- Job: the upright at each end of a three-limb transformer core. It carries the flux through one coil.
- Duty: 21.0 V a turn at 50 Hz, continuous, at no more than 1.7 T and with low loss.
- Datum: the limb's centre.
- The coil's tube has an opening of 213 × 321 mm with corners of 66.5 mm radius. At least 3 mm must stay free all round for bands and packing.
- Yokes 200 mm wide cross above and below, with centre lines at ±367 mm. They run to one side only, end in 45° cuts, and are built up to match this piece's section.
- The joints must interlock, with successive layers shifted by 8 mm.
- It stands in mineral oil.
- Number: 400 a year, two in each core.

Flux along one direction at low loss calls for grain-oriented strip, here 0.27 mm thick. It is sheared to length and stacked, so the shape has to come from plain cuts.

A plain rectangle in the round-cornered opening holds about 48,000 mm² at best. Seven strip widths, from 200 down to 80 mm, step round the corners to a depth of 314 mm and fill 59,000 mm². With about 57,000 mm² of that as steel, the flux density is 21.0 / (4.44 × 50 × 0.057) = 1.66 T. The stack leaves 6.5 mm at its sides and 3.5 mm at front and back.

Both ends are mitred at 45°, so the flux turns the corner along the grain. Long and short strips alternate: the widest are 942 and 926 mm along the outer edge. Each joint thus laps by 8 mm with the yoke.

The model, in build123d:

```python
"""Outer limb. Mitred at both ends, with its long side toward +x."""

from build123d import *

LIMB_PITCH = 395
WINDOW_H = 534
PACKETS = ((200, 113), (190, 124), (175, 135), (155, 144), (135, 150), (110, 154), (80, 157))  # strip width, half depth
CORE_W, CORE_Y = PACKETS[0][0], PACKETS[-1][1]
JOINT_LAP, BOOKS = 8, 15  # long and short strips lap at the mitres, two at a time; they are drawn as thick books


def outline(corners, plane=Plane.XY):
    """A face through corners (u, v), or (u, v, radius) where one is rounded."""
    turn = sum(a[0] * b[1] - b[0] * a[1] for a, b in zip(corners, [*corners[1:], corners[0]]))
    with BuildSketch(plane) as sketch:
        Polygon(*[c[:2] for c in (corners if turn > 0 else corners[::-1])], align=None)
        for u, v, radius in (c for c in corners if len(c) == 3):
            fillet(sketch.vertices().sort_by_distance((u, v, 0))[0], radius)
    return sketch.sketch


def core_section(plane):
    """The stepped section; the strips lie square to the plane's second axis."""
    with BuildSketch(plane) as sketch:
        for width, half_depth in PACKETS:
            Rectangle(width, 2 * half_depth)
    return sketch.sketch


def outer_limb_strip(lap):
    half, edge = (WINDOW_H + CORE_W) / 2 + lap, CORE_W / 2
    return [(-edge, edge - half), (edge, -edge - half), (edge, half + edge), (-edge, half - edge)]


section = core_section(Plane.XY)
strip = outer_limb_strip

book = 2 * CORE_Y / BOOKS
with BuildPart() as stack:
    for k in range(BOOKS):
        extrude(outline(strip((-1) ** k * JOINT_LAP / 2), Plane.XZ.offset(k * book - CORE_Y)), book)
    extrude(section, LIMB_PITCH + CORE_W, both=True, mode=Mode.INTERSECT)

result = stack.part
```
